This part moves the gear shift of a tracked machine, 36 mm to each side of its middle place, either by hand or by an actuator that pushes with up to 300 N; 200 a year. Heights are from the axis of the sliding shift rail, and distances from the machine's middle plane: the rail has a flat with two M6 threads at 162 and 188 mm, the actuator's 8 mm shoulder screw (thread M6) sits at 152 mm and 143.5 mm up, and a 12 mm bar for the knob stands at 300 mm, 90.5 mm up. A fixed spring ball of 6 mm, 50.5 mm up and at 264 mm, must hold five places 18 mm apart, and a fixed hood tube crosses between 203 and 233 mm with its underside 75.5 mm up.

The actuator works on one side of the hood tube and the hand on the other, so the handle dips under the tube and rises on both sides. At the ends of the travel its inner arm stays 3 mm from the tube, and the strip below passes it with 13 mm to spare.

One flat plate of 12 mm does it all. The actuator's arm is 24 mm wide, but narrows to 17 mm at its foot: 300 N at 80 mm gives about 42 MPa there, far below the 235 MPa at which S235 yields. The same push, 143.5 mm above the rail, puts about 1.7 kN on each of the two rail bolts, which are 26 mm apart. They stand in 6.6 mm holes, so friction must carry this, and bolts of grade 8.8 would hold only about 1.4 kN each (9.4 kN at a friction of 0.15): at full push the plate could slip, and lean by 3 mm at the actuator's screw. So the bolts are of grade 10.9, tightened to 14 N m, and hold about 2 kN each (13.3 kN at the same friction). Their bare heads would press the S235 with about 480 MPa and sink in, so each has a hardened washer of 12 mm under it, which brings that down to about 170 MPa.

Five 4 mm holes in the strip are the detents. The 6 mm ball sinks partly into them, so it holds a place but lets go when pushed. Cut in the same plate as the bolt holes, they keep their spacing to the rail.

It is laser cut from S235, drilled and tapped, welded to the knob's bar and zinc plated, since paint would wear off under the ball.

The part in build123d (millimetres):

```python
"""Shift handle.

x points forward from the rail's flat, y to the left from the machine's middle plane, and z up from the ground: the rail's axis lies at z = SHIFT_Z, 521.5.
"""

from math import atan2, cos, degrees, dist, radians, sin, tan
from build123d import *

CLEAR = {3: 3.4, 4: 4.5, 5: 5.5, 6: 6.6, 8: 9, 10: 11, 12: 13.5, 16: 17.5}
SPROCKET = (935, 218)
BOX_TILT = 55
SHIFT_RAIL = (395, 35)
SHIFT_STEP = 36
SHIFT_BOLT_YS = (162, 188)
CRANK_T = 12
DETENT = (264, 572)
DETENT_HOLE = 4
SHIFT_KNOB_Y = 300
SHIFT_PIN = (152, 665)


def along(point, angle, length):
    return point[0] + length * cos(radians(angle)), point[1] + length * sin(radians(angle))


def heading(a, b):
    return degrees(atan2(b[1] - a[1], b[0] - a[0]))


def across(x, y, z, side=1, turn=0):
    """A place whose Z points to the left (side 1) or right (-1), turned about y."""
    return Pos(x, y, z) * Rot(0, turn, 0) * Rot(-90 * side, 0, 0)


def facing(point, way):
    return Plane(point, z_dir=way).location


def outline(points, plane=Plane.XY):
    """A face through the points; a third number rounds that corner."""
    edges, corners = [], []
    for a, b, c in zip(points[-1:] + points[:-1], points, points[1:] + points[:1]):
        r = b[2] if len(b) > 2 else 0
        back, on = heading(b, a), heading(b, c)
        half = ((on - back + 180) % 360 - 180) / 2
        leg = r / tan(radians(abs(half)))
        corners.append((along(b, back, leg), along(b, on, leg)))
        if r:
            edges.append(Edge.make_three_point_arc(corners[-1][0], along(b, back + half, r / sin(radians(abs(half))) - r), corners[-1][1]))
    edges += [Edge.make_line(a[1], b[0]) for a, b in zip(corners, corners[1:] + corners[:1]) if dist(a[1], b[0]) > 1e-6]
    return plane * Face(Wire(edges))


LOW = (Align.CENTER, Align.CENTER, Align.MIN)
X = Vector(1, 0, 0)


def holes(d, points, way, depth):
    with Locations(*[facing(p, way) for p in points]):
        Cylinder(d / 2, depth, align=LOW, mode=Mode.SUBTRACT)


def end_holes(d, points):
    holes(d, [(-300, y, z) for y, z in points], X, 600)


GEARBOX = across(SPROCKET[0], 0, SPROCKET[1], 1, -BOX_TILT)


def spot(place, *point):
    return (place * Pos(*point)).position


def side_view(place, *point):
    p = spot(place, *point)
    return p.X, p.Z


SHIFT_X, SHIFT_Z = side_view(GEARBOX, *SHIFT_RAIL, 0)

y, z = SHIFT_PIN
knob = SHIFT_KNOB_Y
with BuildPart() as handle:
    extrude(outline([(150, SHIFT_Z - 12, 5), (202, SHIFT_Z - 12, 5), (215, 560, 10), (knob + 10, 560, 10), (knob + 10, 612), (knob - 10, 612),
                     (knob - 10, 584, 8), (y + 12, 584, 8), (y + 12, z + 12, 10), (y - 12, z + 12, 10), (y - 12, 600, 10), (150, 580, 10)],
                    Plane.YZ),
            CRANK_T, dir=X)
    end_holes(CLEAR[6], [(at, SHIFT_Z) for at in SHIFT_BOLT_YS])  # bolts of grade 10.9 on hardened washers, 14 N m: friction holds the plate
    end_holes(6, [(y, z)])
    end_holes(DETENT_HOLE, [(DETENT[0] + k * SHIFT_STEP, DETENT[1]) for k in (-1, -0.5, 0, 0.5, 1)])  # high, low and reverse, with neutral between them

result = handle.part
```
